Two round 7 mm saddle rails at 43 mm centres have to be pulled down on to a lower jaw by this piece, the upper jaw of a bicycle seatpost clamp. Taking the plane of the rail axes as datum, the lower jaw's top is 1.1 mm below it, and a steel nut with a round underside of 7.5 mm radius, 19.5 mm long across the bicycle, has its axis 17.8 mm above it; the nut must roll but not turn with its M8 bolt, which swings 10° fore and aft about that axis. The nut pulls down with 15,000 N, shared equally by the rails; the piece should be light, stand rain and salt, pass between the rails (36 mm clear) when turned a quarter, and be made 100,000 times a year.

This is a beam: 15,000 N in the middle and 7,500 N up at each rail. Its profile is the same all along the rails, so I saw 30 mm slices from a hollow 6061-T6 extrusion; 30 mm also passes the 36 mm gap. The slices are tumbled and painted.

The back is arched, 12 mm high at the crown where bending is greatest, and ends in hooks round the rails. Grooves of 3.6 mm radius, 2.4 mm deep, leave 2.2 mm to the lower jaw. Three openings save about 6.5 g, with webs left between them under the nut's ends.

A milled trough of 7.6 mm radius lets the nut roll, and its flanks stop it turning. The bolt swings furthest at the belly, 16.7 mm below the pivot: 16.7 × tan 10° + 4.1 = 7.0 mm, so that slot is 14.2 mm long. Its blunt ends ease the notch, though by estimate small spots there still yield.

CAD program (FreeCAD, mm):

```python
"""Top clamp: x across the bicycle, y along the rails, z up; z = 0 is its flat belly, 1.1 mm above the plane of the rail axes."""

import math

import FreeCAD as App
import Part
from FreeCAD import Vector

RAIL_CENTRES = 43
SEAT_R = 3.6
SEAT_DEPTH = 2.4
JAW_LENGTH = 54
SLOT_WIDTH = 9  # clearance for M8
CLAMP_WIDTH = 30
CLAMP_HEIGHT = 12
ARCH_R = 48
HOOK_BACK_R = 3.5
HOOK_TIP_R = 1
WINDOW_R = 1.7  # all three windows run right through
MID_WINDOW = (12.2, 3.8)
MID_WINDOW_Z = 4.5
MID_WINDOW_ARCH_R = 30
SIDE_WINDOW = (7.8, 3.8)
SIDE_WINDOW_AT = (12.5, 4.8)
SIDE_WINDOW_SLANT = 17
TROUGH_R = 7.6
TROUGH_DEPTH = 2.8
TROUGH_RIM_R = 1.5  # a blunt edge, blended by tumbling
CROWN_SLOT = 11.5
BELLY_SLOT = (11, 14.2)  # the bolt swings furthest here; blunt ends ease the notch in the stretched wall
BELLY_SLOT_R = 4
EDGE_BREAK = 0.5  # on the sawn faces
SEATS = [(side * RAIL_CENTRES / 2, SEAT_R - SEAT_DEPTH) for side in (-1, 1)]
TROUGH_Z = CLAMP_HEIGHT - TROUGH_DEPTH + TROUGH_R
BELLY_SLOT_DEPTH = MID_WINDOW_Z + WINDOW_R  # it ends in the middle window

X_AXIS = Vector(1, 0, 0)
Y_AXIS = Vector(0, 1, 0)
Z_AXIS = Vector(0, 0, 1)


def edges_along(shape, axis):
    """The straight edges of a shape that run parallel to an axis."""
    return [
        e for e in shape.Edges
        if isinstance(e.Curve, Part.Line) and abs(e.Curve.Direction.dot(axis)) > 0.9999
    ]


def arched_bar(width, bottom, top, arch_r):
    """A bar across the clamp width, with a flat bottom and an arched top."""
    eave = top - arch_r + math.sqrt(arch_r**2 - (width / 2) ** 2)
    y = -CLAMP_WIDTH / 2
    left_eave = Vector(-width / 2, y, eave)
    right_eave = Vector(width / 2, y, eave)
    sides = Part.makePolygon([
        left_eave,
        Vector(-width / 2, y, bottom),
        Vector(width / 2, y, bottom),
        right_eave,
    ])
    arch = Part.Arc(right_eave, Vector(0, y, top), left_eave).toShape()
    profile = Part.Wire(sides.Edges + [arch])
    return Part.Face(profile).extrude(Y_AXIS * CLAMP_WIDTH)


def clamp_body():
    """The extruded profile: a hollow arch with two rail grooves and three windows."""
    body = arched_bar(JAW_LENGTH, 0, CLAMP_HEIGHT, ARCH_R)
    eaves = [e for e in edges_along(body, Y_AXIS) if e.CenterOfMass.z > 1e-3]
    body = body.makeFillet(HOOK_BACK_R, eaves)
    for x, z in SEATS:
        seat = Part.makeCylinder(SEAT_R, CLAMP_WIDTH, Vector(x, CLAMP_WIDTH / 2, -z), -Y_AXIS)
        body = body.cut(seat)
    tips = [e for e in edges_along(body, Y_AXIS) if abs(e.CenterOfMass.z) < 1e-3]
    body = body.makeFillet(HOOK_TIP_R, tips)
    for window in clamp_windows():
        body = body.cut(window)
    return body


def clamp_windows():
    mid = arched_bar(MID_WINDOW[0], MID_WINDOW_Z, MID_WINDOW_Z + MID_WINDOW[1], MID_WINDOW_ARCH_R)
    windows = [mid.makeFillet(WINDOW_R, edges_along(mid, Y_AXIS))]
    for side in (-1, 1):
        length, height = SIDE_WINDOW
        window = Part.makeBox(
            length, CLAMP_WIDTH, height, Vector(-length / 2, -CLAMP_WIDTH / 2, -height / 2)
        )
        window = window.makeFillet(WINDOW_R, edges_along(window, Y_AXIS))
        window.rotate(Vector(0, 0, 0), Y_AXIS, side * SIDE_WINDOW_SLANT)
        window.translate(Vector(side * SIDE_WINDOW_AT[0], 0, SIDE_WINDOW_AT[1]))
        windows.append(window)
    return windows


clamp = clamp_body()
sawn_edges = [e for e in clamp.Edges if abs(e.CenterOfMass.y) > CLAMP_WIDTH / 2 - 1e-3]
clamp = clamp.makeFillet(EDGE_BREAK, sawn_edges)

# Trough in which the nut rolls; the nut's ends bear on the webs between the windows
trough = Part.makeCylinder(TROUGH_R, JAW_LENGTH, Vector(-JAW_LENGTH / 2, 0, TROUGH_Z), X_AXIS)
clamp = clamp.cut(trough)
trough_rim = [
    e for e in clamp.Edges
    if abs(e.CenterOfMass.y) < TROUGH_R
    and e.CenterOfMass.z > CLAMP_HEIGHT - TROUGH_DEPTH + 1e-3
]
clamp = clamp.makeFillet(TROUGH_RIM_R, trough_rim)

# Bolt passage, through the walls below and above the middle window
belly_slot = Part.makeBox(
    BELLY_SLOT[0], BELLY_SLOT[1], BELLY_SLOT_DEPTH, Vector(-BELLY_SLOT[0] / 2, -BELLY_SLOT[1] / 2, 0)
)
belly_slot = belly_slot.makeFillet(BELLY_SLOT_R, edges_along(belly_slot, Z_AXIS))

slot_r = SLOT_WIDTH / 2
slot_end = CROWN_SLOT / 2
slot_side = slot_end - slot_r
crown_outline = Part.Wire([
    Part.makeLine(Vector(slot_r, -slot_side, 0), Vector(slot_r, slot_side, 0)),
    Part.Arc(
        Vector(slot_r, slot_side, 0), Vector(0, slot_end, 0), Vector(-slot_r, slot_side, 0)
    ).toShape(),
    Part.makeLine(Vector(-slot_r, slot_side, 0), Vector(-slot_r, -slot_side, 0)),
    Part.Arc(
        Vector(-slot_r, -slot_side, 0), Vector(0, -slot_end, 0), Vector(slot_r, -slot_side, 0)
    ).toShape(),
])
crown_slot = Part.Face(crown_outline).extrude(Z_AXIS * CLAMP_HEIGHT)
clamp = clamp.cut(belly_slot).cut(crown_slot)

result = clamp
Part.show(result)
```
